Two equal cranks, one on each end of a shaft, rock the legs of a walking toy robot. They must stand half a turn apart without a gauge, and the same part must fit both ends.

Measure from the gearbox's outer face, outward. The shaft ends 6.5 mm out. It is a hexagon, 3.4 mm across flats, and the hexagons at its two ends are in line. The leg's lever lies from 8.0 to 11.0 mm and has an upright slot 5.7 mm wide. The pin in it needs a throw of 4 mm.

The shaft turns at 63 rpm with up to 0.15 N m. A child pushing the foot puts 74 N on the pin. The torso's floor lies 7.5 mm below the shaft's axis. The arm's link swings across the axis from 11.3 mm out, and at one end the clutch's hub, which is fast on the shaft, stands 0.2 mm out of the gearbox. Nothing else comes within 10 mm. Parts are pressed on by hand press and must stay on. 200,000 a year.

The pin slides in a slot at every turn, so the crank is acetal, moulded in one piece with hub, web and pin.

The pin stands exactly over a flat of the hexagonal bore. As the shaft's two hexagons are in line, the second crank, turned over, fits exactly half a turn from the first. It would also go on at every other 60°, so whoever presses it on looks that the two pins point opposite ways. The bore is 0.03 mm under size over 5 mm, and its floor meets the end of the shaft. That sets the depth and leaves 0.3 mm to the gearbox and to the lever, and 0.1 mm to the clutch's hub, which turns with the crank.

The pin is 5.5 mm across, with a 1.8 mm core against sink marks. With 74 N acting 1.8 mm from the web, it bends at 74 × 1.8/16 = 8 MPa. It ends flush with the lever.

The web is 2.6 mm thick and 6.4 mm wide, so it sweeps a radius of 4 + 3.2 = 7.2 mm and clears the floor by 0.3 mm. The hub is 7.4 mm across, which leaves about 1.7 mm outside the corners of the hexagon.

The model, in CadQuery:

```python
"""Crank. Z = 0 is the face of its web toward the lever, 7.7 mm outside the gearbox's outer face, and Z points outward.
Sizes named _X are measured from the middle of the shaft, 14 mm inside that outer face. The pin stands over a flat of the hexagon, and the floor of the bore lies on the end of the shaft."""

import math
import cadquery as cq

PIN_DRAFT = 0.6
PRESS = 0.03  # interference of the moulded bore on the steel hexagon, across flats
LEAD_IN = 0.3
THROW = 4.0
LEVER_X = 22.0
LEVER_T = 3.0
CRANK_PIN_D = 5.5
BOX_X = 14.0
CRANK_X = LEVER_X - 0.3
CRANK_HUB_D = 7.4
CRANK_WEB = 2.6
CRANK_WEB_W = 6.4
CRANKSHAFT_L = 41.0
CRANKSHAFT_HEX = 3.4
CRANK_HUB_X = BOX_X + 0.3


def tan(degrees):
    return math.tan(math.radians(degrees))


def hexagon(flats, z):
    return cq.Workplane("XY", origin=(0, 0, z)).polygon(6, 2 * flats / math.sqrt(3))


def post(d, z0, z1, draft=PIN_DRAFT, y=0):
    """A round post or hole, d across at z0; it narrows toward z1 by the draft."""
    height = abs(z1 - z0)
    direction = cq.Vector(0, 0, math.copysign(1, z1 - z0))
    cone = cq.Solid.makeCone(d / 2, d / 2 - height * tan(draft), height, cq.Vector(0, y, z0), direction)
    return cq.Workplane(obj=cone)


def hex_seat(mouth, end):
    """Grips a hexagon of the crankshaft at its far end, and opens toward the mouth."""
    start = end - 5
    flats = CRANKSHAFT_HEX - PRESS
    grip = hexagon(flats, start).extrude(end - start)
    opening = hexagon(flats + 2 * (start - mouth) * tan(0.5), mouth).extrude(start - mouth, taper=0.5)
    return opening, grip


end, tip = CRANK_HUB_X - CRANK_X, LEVER_T + 0.3

web = (
    cq.Workplane("XY")
    .center(0, THROW / 2)
    .slot2D(THROW + CRANK_WEB_W, CRANK_WEB_W, 90)
    .extrude(-CRANK_WEB)
)
pin = post(CRANK_PIN_D, 0, tip, 0.5, y=THROW).faces(">Z").edges().chamfer(0.6)
opening, grip = hex_seat(end, CRANKSHAFT_L / 2 - CRANK_X)

crank = (
    web.union(post(CRANK_HUB_D, 0, end))
    .union(pin)
    .cut(post(1.8, tip, 0, y=THROW))  # cored
    .cut(opening)
    .cut(grip)
    .cut(hexagon(CRANKSHAFT_HEX + 2 * LEAD_IN, end).extrude(LEAD_IN + 0.1, taper=45))
)

result = crank
```
